Four belt rollers in a robot each run on two 6203 ball bearings, on a fixed 17 mm axle. I need the piece that sits between the two inner rings.

The roller is 36 mm wide. Each bearing is 12 mm wide and pressed in flush with one end of the roller, against a shoulder. The inner rings measure 17 mm inside and 24.4 mm outside. Beyond that diameter come the seals and the turning outer rings, which must not be touched.

A screw in the axle's end clamps both inner rings and your piece with 3 kN. Nothing here rotates. The bearings are sealed and the hall is dry. With 150 robots a year we need 600.

Between the bearings remain 36 - 2 x 12 = 12 mm, and that is the ring's length. It must match the distance between the roller's two shoulders closely: a short ring would let the screw load the balls sideways. It is therefore parted off and then faced.

The outside is 23 mm, which stays 0.7 mm inside the inner ring's edge all round, clear of the seal. The bore of 17.5 mm slides freely over the axle.

The faces have 175 mm² of contact, so 3 kN gives 17 MPa. C45 bar carries that without settling. It is turned and blackened, like the other small steel parts.

The model, in OpenSCAD:

```openscad
// Bearing spacer.

$fn = 96;

roller_w = 36;
axle_d = 17;        // 6203 bearing
roller_depth = 12;
axle_shoulder = 23;
spacer_bore = axle_d + 0.5;
spacer_l = roller_w - 2 * roller_depth;
eps = 0.01;

module ring(outside, bore, length) {
    difference() {
        cylinder(d = outside, h = length);
        translate([0, 0, -eps])
            cylinder(d = bore, h = length + 2 * eps);
    }
}

ring(axle_shoulder, spacer_bore, spacer_l);
```
